Hold down two 11.5 kg batteries, standing side by side in a robot that may roll over.

From the middle of the pack, at the batteries' top:
- The batteries begin 5.5 to each side, are 130 wide and 195 long, and stand on a flat tray that the posts are screwed to. Their carrying handles start 62 out, and their poles are 70 from the middle, lengthwise.
- Two posts rise in the gap between them, 25 each way lengthwise. They end 0.5 below the batteries' top and have M5 threads.
- The pack's connector, 84 x 20 with ears at the posts, stands on top of your part and shares the posts' screws. It has to sit flat.

Upside down with a bump, reckon with 3 g: 680 N in all. The battery cases are plastic, so spread the load. Some acid mist is possible. One for each of 100 robots a year.

A flat plate bridging the gap holds both batteries with the two screws that are there anyway. I cut it from 4 mm 6061-T6 sheet, with no bend.

It is 90 x 76. Across, it lies 39.5 mm onto each battery and stops well short of the handles; lengthwise it stays clear of the poles. Upside down, each battery rests on a straight edge of 60 mm, and the connector gets a flat seat.

The posts end 0.5 low, so the screws pull the plate onto the batteries and not onto the posts. Upside down, each battery's 340 N acts at its middle, 70.5 mm out and so beyond the plate. The battery tips on the plate's edge, 45 out, and its inner bottom edge braces against the tray, so the plate's edge carries 340 × 65 / 39.5 = 560 N. The section through the two 5.5 holes then sees 560 × 45 / (65 × 4² / 6) = 145 MPa. 6061-T6 yields at about 240 MPa, so the plate holds with a factor of 1.6; a softer temper won't do. On the case, 560 N along 60 mm is 9 MPa even on a strip 1 mm wide, which the plastic bears if the edges are deburred. Corners are rounded by 8, so that they don't dig into cases or leads.

The model, in CadQuery:

```python
"""Battery clamp. x runs across the pack and y lengthwise, from its middle; z counts from the ground under the robot, so the batteries' top lies at 201.4."""

import cadquery as cq

HULL_FLOOR = 35
BELLY = 5
HATCH_GASKET = 1.6
HATCH_Z = HULL_FLOOR - HATCH_GASKET
SKIN = 3
BATTERY = (130, 195, 160)
BATTERY_Z = HATCH_Z + BELLY + SKIN
BATTERY_TOP = BATTERY_Z + BATTERY[2]
BATTERY_POSTS, CLAMP_TOP = [(0, -25), (0, 25)], BATTERY_TOP + 4
CLEARANCE = {3: 3.4, 4: 4.5, 5: 5.5, 6: 6.6, 8: 9, 10: 11}

result = (
    cq.Workplane("XY", origin=(0, 0, BATTERY_TOP))
    .rect(90, 76)
    .extrude(CLAMP_TOP - BATTERY_TOP)
    .edges("|Z")
    .fillet(8)
    .faces(">Z")
    .workplane(origin=(0, 0, CLAMP_TOP))
    .pushPoints(BATTERY_POSTS)
    .hole(CLEARANCE[5])
)
```
